An ultrasonic transducer forms each eye of a toy robot, and this part holds it in the face. Taking the circuit board's front as zero, the face has a 16.5 mm bore that ends there, crossed at its back by a notch 5.4 mm wide, 20.3 mm long and 2 mm deep; the transducer is a can 16 mm in diameter whose back lies 7 mm ahead of the board, with two 0.8 mm pins, 10 mm long and 10 mm apart along the notch, that are soldered into the board. The eye must stand a 90 N pull, a 0.34 N m twist and a 60 N push in a dry room, and with two eyes a robot we need 100 a year.

The can is smooth and its pins can't carry a pull, so it needs a solid backing that locks into the face. A plug 7 mm long fills the space between can and board. It is 16.2 mm in diameter, which leaves 0.15 mm a side in the bore for epoxy.

The can is bonded to the front face: 90 N over 195 mm² is 0.46 MPa. Two ears, 5 mm wide and 2 mm thick, reach 19.5 mm across and lie in the notch. A pull presses them against its floor with about 90 / 15 = 6 MPa, and a twist turns them against its sides, so neither relies on the glue round the plug. A 60 N push rests on that glue and the board.

Two 2 mm holes pass the pins and leave room for epoxy to pot them. The front edge is broken by 0.1 mm, down to the can's diameter. It prints upright in PETG on the eared end, without supports.

CAD program (build123d, mm):

```python
"""Eye sleeve. The transducer is bonded to its front with epoxy, which also pots the pins. Its ears lie in notches behind the face, against a pull or a twist."""

from build123d import *

EYE_Y = -76
EYE_D = 16
EYE_L = 12
EYE_PINS = 10
SLEEVE_D, SLEEVE_EARS, SLEEVE_EAR_T = 16.2, (5, 19.5), 2
EYE_BOARD_Y = -57
SLEEVE_L = EYE_BOARD_Y - EYE_Y - EYE_L
UP = (Align.CENTER, Align.CENTER, Align.MIN)

with BuildPart() as sleeve:
    Cylinder(SLEEVE_D / 2, SLEEVE_L, align=UP)
    chamfer(sleeve.edges().group_by(Axis.Z)[-1], (SLEEVE_D - EYE_D) / 2)
    Box(*SLEEVE_EARS, SLEEVE_EAR_T, align=UP)
    with Locations((0, -EYE_PINS / 2), (0, EYE_PINS / 2)):  # for the pins
        Hole(1)

result = sleeve.part
```
